- Carries and shields a small drone's camera, and lets the pilot tilt it by finger.
- Datum: the tilt axis, at mid-width.
- Camera, 3.2 g: side lugs 4.6 mm across and 14 over their ends, tapped M2 on the axis. Lens 10.8 mm across, glass 8.9 ahead; boards 14 mm square, 3 to 6.6 behind, with leads at the back.
- Frame: two round bosses, 6.2 mm across, faces 15.5 apart; the cheeks round them are 16.7 apart. The pod is lowered between them, tilted 20° up.
- An M2 screw on each side clamps boss, pod and lug with 80 N, through a coned spring washer under its head: 0.4 mm high when free, 0.32 at 80 N.
- Stops at -12° and 44.5°: ledges 6.6 ahead and 7.0 below, and ribs 8.6 behind.
- Holding friction: 140 mN·m.
- Crashes nose first, indoors.
- 50,000 a year.

The nose takes the knocks that get past the frame's bumpers, so the rim stands 0.7 mm ahead of the glass. It is 1.4 mm thick, against 0.75 for most other walls. I mould the pod in polypropylene, which springs back. The back is open: the core leaves that way, and so the camera goes in.

The 80 N clamp passes through the wall onto a lug. Over 12.8 mm² that is 6 MPa, low enough for polypropylene to hold, though it will creep a little. The spring washer follows: it is squeezed by 0.08 mm, so each 0.01 mm of creep costs about 80 × 0.01 / 0.08 = 10 N of clamp, where a bare screw would lose far more.

On each side a saddle, open below at the 20° assembly angle, drops over the boss with 0.15 mm of play. Half-round seats inside stop the lugs on the same axis, so the screw finds its thread without fiddling. Four ribs grip the lens by 0.1 mm, and pod and camera are handled as one.

A hollow fin rises at the back. Pushed 20 mm from the axis, it turns the pod with 140 / 20 = 7 N, easy for a finger and far more than the camera's weight.

CAD program (build123d, mm):

```python
"""Camera pod."""

import math
from build123d import *

DRAFT = 1
PIVOT_HOLE = 2.2
PIVOT_BOSS = 6.2
PIVOT_FACE = 7.75
TILT = 20
POD = [  # x, half width, top, bottom, fullness
    (-9.6, 7.25, 7.4, -7.4, 2), (-6, 7.55, 8.2, -8.1, 2.2), (-2, 7.8, 8.85, -8.8, 2.6), (3, 7.92, 9.25, -9.2, 3.2), (8, 8, 9.45, -9.4, 3.5), (13.5, 8.08, 9.55, -9.5, 3.6)]
FIN = [(-8.8, 0.9, 7.2), (-4, 2, 10.6), (1, 2.7, 13.1), (7, 3.2, 14.8), (13.5, 3.4, 15.8)]  # x, half width at the root, top
FIN_ROOT = 6
POD_BACK = [(3.4, -11), (4.6, -4), (6.1, 2.3), (7.6, 6.7), (9.2, 9.7), (10.7, 11.4), (12.2, 13.2), (12.7, 17)]
POD_WALL, POD_LIP, POD_FLARE, POD_NOSE, LENS_HOLE = 0.75, 0.8, 0.4, 1.4, 11.2
GROOVE_W, GROOVE = 3, [(-10.6, 6.35), (-4, 6.9)]  # its floor: x, y
SADDLE_PLAY, SADDLE_RIM, SADDLE_TOP = 0.15, 0.75, 8.15
LUG_SEAT, LUG_PLAY, RIB_W, RIB_END, RIB_GRIP = 6.3, 0.1, 0.8, -5.6, 0.1
CAMERA_W = 14
LUG_D = 4.6
LENS_D = 10.8


def tan(degrees):
    return math.tan(math.radians(degrees))


def polar(radius, degrees, centre=(0, 0)):
    return (centre[0] + radius * math.cos(math.radians(degrees)), centre[1] + radius * math.sin(math.radians(degrees)))


def pod_section(x, half, top, bottom, fullness):
    points = []
    for k in range(13):
        across, high = polar(1, 15 * k - 90)
        reach = (abs(across) ** fullness + abs(high) ** fullness) ** (-1 / fullness)
        points.append((x, half * reach * across, (top if high > 0 else -bottom) * reach * high))
    side = Edge.make_spline(points, [(0, 2, 0), (0, -2, 0)], parameters=list(range(13)), scale=False)
    return Wire([side, side.mirror(Plane.XZ)])


def pod_body(wall=0):
    return Solid.make_loft([pod_section(x, half - wall, top - wall, bottom + wall, fullness) for x, half, top, bottom, fullness in POD])


def fin_body(wall=0):
    wires = []
    for x, half, top in FIN[bool(wall):]:
        high, wide = top - wall - FIN_ROOT, half * 1.15 - wall
        points = [(x, wide * a, FIN_ROOT + high * b) for a, b in ((-1, 0), (-0.85, 0.45), (-0.5, 0.86), (0, 1), (0.5, 0.86), (0.85, 0.45), (1, 0))]
        wires.append(Wire([Edge.make_spline(points, parameters=[0, 1.5, 3, 4, 5, 6.5, 8]), Edge.make_line(points[-1], points[0])]))
    return Solid.make_loft(wires)


def behind_pod():
    """All that lies behind the pod's slanted back edge."""
    with BuildPart() as behind:
        with BuildSketch(Plane.XZ):
            with BuildLine():
                Spline(*POD_BACK)
                Polyline(POD_BACK[0], (POD_BACK[0][0], -30), (30, -30), (30, 30), (POD_BACK[-1][0], 30), POD_BACK[-1])
            make_face()
        extrude(amount=20, both=True)
    return behind.part


def side_wedges(floor, width):
    """All that lies outside a line of x and y on both sides of the pod, in a band that is drafted wider toward the lens."""
    (front, _), (back, _) = floor[0], floor[-1]
    with BuildPart() as wedges:
        with BuildSketch():
            Polygon(*floor, (back, 9), (front, 9), align=None)
            mirror(about=Plane.XZ)
        extrude(amount=width, both=True)
        with BuildSketch(Plane.XZ):
            wide = width / 2 + (back - front) * tan(DRAFT)
            Polygon((front, -wide), (back, -width / 2), (back, width / 2), (front, wide), align=None)
        extrude(amount=10, both=True, mode=Mode.INTERSECT)
    return wedges.part


def pod_outside():
    front = POD[0][0]
    with BuildPart() as pod:
        add(pod_body())
        fillet(pod.faces().sort_by(Axis.X)[0].edges(), POD_LIP)
        add(fin_body())
        # The rim flares out from the lens
        with BuildSketch():
            Polygon((front - 1, 0), (front - 1, LENS_HOLE / 2 + 1.3), (front + POD_FLARE, LENS_HOLE / 2), (front + POD_FLARE, 0), align=None)
        revolve(axis=Axis.X, mode=Mode.SUBTRACT)
        # A groove on each side
        add(side_wedges(GROOVE, GROOVE_W), mode=Mode.SUBTRACT)
        # Saddles, open below: the pod is lowered until they rest on the cheeks' bosses, and the screws' holes are then in line
        seat = (PIVOT_BOSS + SADDLE_PLAY) / 2
        for side in (-1, 1):
            with BuildSketch(Plane.XZ.offset(side * SADDLE_TOP)):
                Circle(seat + SADDLE_RIM)
                Rectangle(12, 12, rotation=TILT, align=(Align.CENTER, Align.MIN), mode=Mode.INTERSECT)
            extrude(amount=-side)
            with BuildSketch(Plane.XZ.offset(side * PIVOT_FACE)):
                Circle(seat)
                with Locations(Rot(0, 0, TILT)):
                    Polygon((-seat, 0), (-seat - 1, -7), (seat + 1, -7), (seat, 0), align=None)
            extrude(amount=side, mode=Mode.SUBTRACT)
    return pod.part


def pod_room():
    front, lug = POD[0][0], (LUG_D + LUG_PLAY) / 2
    with BuildPart() as room:
        add(pod_body(POD_WALL))
        add(fin_body(POD_WALL))
        split(bisect_by=Plane.YZ.offset(front + POD_NOSE))
        # Flats behind the saddles bear on the camera's lugs
        with BuildSketch():
            Polygon(*((x, CAMERA_W / 2 + x * tan(0.6)) for x in (-4, POD[-1][0])), (POD[-1][0], 9), (-4, 9), align=None)
            mirror(about=Plane.XZ)
        extrude(amount=6, both=True, mode=Mode.SUBTRACT)
        # Pads behind the grooves end in half-round seats, which stop the lugs in line with the holes
        with BuildPart(mode=Mode.SUBTRACT):
            add(side_wedges([(front, GROOVE[0][1] - 0.7), (GROOVE[1][0], LUG_SEAT - 0.2), (-0.5, LUG_SEAT)], 2 * lug + 1))
            Cylinder(lug, CAMERA_W, rotation=(90, 0, 0), mode=Mode.SUBTRACT)
        with BuildSketch(Plane.YZ.offset(front + POD_FLARE)):
            Circle(LENS_HOLE / 2)
        extrude(amount=POD_NOSE)
        # Four ribs grip the lens, so that pod and camera are handled as one
        grip = (LENS_D - RIB_GRIP) / 2
        for angle in range(45, 360, 90):
            with BuildSketch(Plane.XY.rotated((angle, 0, 0))):
                Polygon((front + POD_NOSE - 0.3, grip), (RIB_END - 0.8, grip), (RIB_END, grip + 0.5), (RIB_END, 9), (front + POD_NOSE - 0.3, 9), align=None)
            extrude(amount=RIB_W / 2, both=True, mode=Mode.SUBTRACT)
    return room.part


with BuildPart() as pod:
    add(pod_outside())
    add(behind_pod(), mode=Mode.SUBTRACT)
    add(pod_room(), mode=Mode.SUBTRACT)
    Cylinder(PIVOT_HOLE / 2, 20, rotation=(90, 0, 0), mode=Mode.SUBTRACT)

result = pod.part
```
